- The job: the gripping half of a robot thumb's last segment. It also anchors the line that bends the thumb.
- Datum: centre of the joint below; z toward the tip, x toward the gripping side.
- Mating back half at x = 0: 24 mm wide at z = 0, 18 at z = 29, ends at z = 0.5 and 28.5, corners of 6.5 radius. Its two pegs, 1.7 across and 2 long, stand at y = ±3.2, z = 14.5. The halves are welded by ultrasound.
- Rubber link in the joint: 12.5 wide, neck 2.8, head 5.8 x 5.8 centred at z = 5.6, fitted from -y. A ridge round the head, 2.2 wide at its foot and 0.8 proud of the head's upper end, snaps in between two ribs of this part, so that the link can't slide out again.
- The joint bends 70°. The segment below slopes away at 36°.
- The 0.6 mm line arrives at x = 3.6. It ends in a steel bead, 2.6 across and 1.4 high, under a knot 1.5 high. A stalled motor pulls 55 N.
- Quantity: 5,000 a year. Pupils thread the line by hand.

Anchoring 55 N in a thin shell is the main task. Near the tip I leave a solid block with a pocket for the bead, open to the front and the end. Its floor is 1.3 mm thick, with a 1 mm slit through which the line drops in from the front. The bead bears on about 3.5 mm², so 55 / 3.5 = 16 MPa, which ABS takes. The knot ends about level with the skin.

The joint asks 70° and the neighbour gives 36°, so this end is bevelled at 40°, with 6° to spare. A lip of 1.2 mm radius there keeps the line at x = 3.6 and off the edge.

The rest is a 1.6 mm ABS shell, moulded and drawn toward the gripping side. Its flanks lean 5° for that. The link's keyhole opens to -y with a slanted lip, and is 0.3 mm tighter than the head.

The model, in CadQuery:

```python
"""Thumb tip pad."""

import math
import cadquery as cq

LENGTH, WIDTH, FRONT, BEVEL, CORNER, LIP = 29, (24, 18), (9.5, 8), (40, 42), 6.5, 5.1
TIP = (4.2, 23.2)  # x and z of the seat of the tendon's bead
BEVEL_X = 1.3
JOINT_GAP = 0.5
SEGMENT_WALL, SEGMENT_END_WALL = 1.6, 2
SEGMENT_RIB, CHANNEL, SEAT_RIB_Y, SEAT_RIB_L = 1, 2.2, 4.9, 10.2  # two long ribs make a channel for the threading wire
PEG_Y, PEG_BOSS, PEG, PEG_L = 3.2, 3.7, 1.7, 2
LINE_SLOT, LIP_R, LIP_LAND = 1.6, 1.2, 0.2
LINK_WIDTH, NECK, HEAD, REACH = 12.5, 2.8, 5.8, 5.6
HEAD_H = 5.8
HEAD_R = 1.8
NECK_FILLET = 1.2
SQUEEZE = 0.3
LINE_D = 0.6
BEAD_D = 2.6


def tan(degrees):
    return math.tan(math.radians(degrees))


def trimmed(body, origin, normal, offset=0):
    """What lies on the plane's normal side."""
    waste = cq.Workplane(cq.Plane(origin, normal=normal)).workplane(offset=offset).rect(100, 100).extrude(-100)
    return body.cut(waste)


def post(y, z, x_free, x_root, d, draft=0.6):
    """A boss, d across at its free end."""
    length = x_root - x_free
    return cq.Solid.makeCone(d / 2, d / 2 + length * tan(draft), length, cq.Vector(x_free, y, z), cq.Vector(1, 0, 0))


def rib(y0, y1, z0, z1, x_free, x_root, draft=0.6):
    length = x_root - x_free
    more = 2 * length * tan(draft)
    return (
        cq.Workplane("YZ", origin=(x_free, (y0 + y1) / 2, (z0 + z1) / 2))
        .rect(y1 - y0, z1 - z0)
        .workplane(offset=length)
        .rect(y1 - y0 + more, z1 - z0 + more)
        .loft(ruled=True)
    )


def keyhole():
    """The seat of the link's upper head, open to -y. It squeezes the head by twice the moulds' scatter."""
    depth = LINK_WIDTH / 2 + 14
    plane = cq.Workplane("XZ", origin=(0, LINK_WIDTH / 2, 0))
    head = (
        plane.center(0, REACH)
        .rect(HEAD - SQUEEZE, HEAD_H - SQUEEZE)
        .extrude(depth)
        .edges("|Y")
        .fillet(HEAD_R)
    )
    neck = plane.center(0, (REACH - 1) / 2).rect(NECK, REACH + 1).extrude(depth)
    return (
        head.union(neck)
        .edges("|Y")
        .filter(lambda e: 0 < e.Center().z < REACH - HEAD_R)
        .fillet(NECK_FILLET - SQUEEZE / 2)
    )


def lead_in():
    """Toward its open side, a keyhole's front lip is cut back on a slant."""
    y = CORNER + 0.5 - WIDTH[0] / 2
    x0, x1 = NECK / 2 - SQUEEZE, (HEAD - SQUEEZE) / 2 - 0.05
    return (
        cq.Workplane("XY", origin=(0, 0, -1))
        .polyline([(-1, y), (x0, y), (x1, y + x0 - x1), (x1, -14), (-1, -14)])
        .close()
        .extrude(REACH + 1)
    )


# The centre of the lip at the segment's bevel
lip_z = JOINT_GAP + (LIP - BEVEL_X) * tan(BEVEL[0]) + LIP_LAND + LIP_R


def lip(width):
    """The tendon runs behind its round nose; a ramp leads the threading wire there."""
    return (
        cq.Workplane("XZ", origin=(LIP, 0, lip_z))
        .polyline([(-LIP_R, -LIP_R), (8, -LIP_R), (8, 8 + 2 * LIP_R), (-LIP_R, LIP_R)])
        .close()
        .extrude(width / 2, both=True)
        .edges("|Y")
        .edges("<X")
        .fillet(LIP_R)
    )


def line_slot():
    """The opening before the lip."""
    length = LIP_R + LIP_LAND + (LIP_R + 2 * LINE_D) * tan(BEVEL[0])
    outline = cq.Sketch().rect(LINE_SLOT, length + LIP_R).vertices().fillet(0.6)
    return (
        cq.Workplane("YZ", origin=(0, 0, lip_z + (LIP_R - length) / 2))
        .placeSketch(outline)
        .extrude(LIP + LIP_LAND, taper=0.6)
    )


def segment_body(share):
    """Half a segment's outside (share 0) or its room (1)."""
    wall, past = share * SEGMENT_WALL, -(3 + share)
    low, high = JOINT_GAP + share * SEGMENT_END_WALL, LENGTH - JOINT_GAP - share * SEGMENT_END_WALL
    flank, ends = 5, 1
    body = (
        cq.Workplane("XZ")
        .polyline([
            (past, low + past * tan(ends)),
            (20, low + 20 * tan(ends)),
            (20, high - 20 * tan(ends)),
            (past, high - past * tan(ends)),
        ])
        .close()
        .extrude(20, both=True)
    )
    body = trimmed(body, (FRONT[0] - wall, 0, 0), (-1, 0, (FRONT[1] - FRONT[0]) / LENGTH))
    for z, way, angle in ((0, 1, BEVEL[0]), (LENGTH, -1, BEVEL[1])):
        body = trimmed(body, (BEVEL_X, 0, z + way * JOINT_GAP), (-tan(angle), 0, way), wall)
    body = body.edges("|Y").filter(lambda e: e.Center().x > past + 1).fillet(CORNER - wall + 0.2)
    for way in (1, -1):
        body = trimmed(
            body,
            (0, way * (WIDTH[0] / 2 - wall), 0),
            (-tan(flank), -way, (WIDTH[1] - WIDTH[0]) / 2 / LENGTH),
        )
    return (
        body.faces("<Y or >Y")
        .edges()
        .filter(lambda e: e.Center().x > past + 0.1)
        .fillet(CORNER - wall)
    )


def tip_notch():
    """A pocket for the bead and its knot, and a slit through its floor for the tendon."""
    x, z = TIP
    r = BEAD_D / 2 + 0.15
    pocket = cq.Workplane("XY", origin=(x - r, -r, z)).box(12, 2 * r, 8, centered=False)
    slit = cq.Workplane("XY", origin=(x - 0.5, -0.5, z - 2.2)).box(12, 1, 3, centered=False)
    return pocket.union(slit)


pegs = [(way * PEG_Y, LENGTH / 2) for way in (-1, 1)]
ribs = [((CHANNEL + SEGMENT_RIB) / 2, -1, LENGTH + 1), (SEAT_RIB_Y, -1, SEAT_RIB_L)]

room = segment_body(1)
for y, z0, z1 in ribs:
    for way in (-1, 1):
        room = room.cut(rib(way * y - SEGMENT_RIB / 2, way * y + SEGMENT_RIB / 2, z0, z1, -1, 14))
for y, z in pegs:
    room = room.cut(post(y, z, -1, 14, PEG_BOSS))
room = (
    room.union(line_slot())
    .cut(lip(CHANNEL + SEGMENT_RIB))
    .cut(rib(-BEAD_D, BEAD_D, TIP[1] - 1.3, LENGTH, -1, 14))
)

half = trimmed(segment_body(0).cut(room), (0, 0, 0), (1, 0, 0))
peg_holes = cq.Workplane("YZ").pushPoints(pegs).circle(PEG / 2 + 0.05).extrude(PEG_L + 0.5)
half = half.cut(keyhole()).cut(peg_holes).cut(lead_in()).cut(tip_notch())

result = half
```
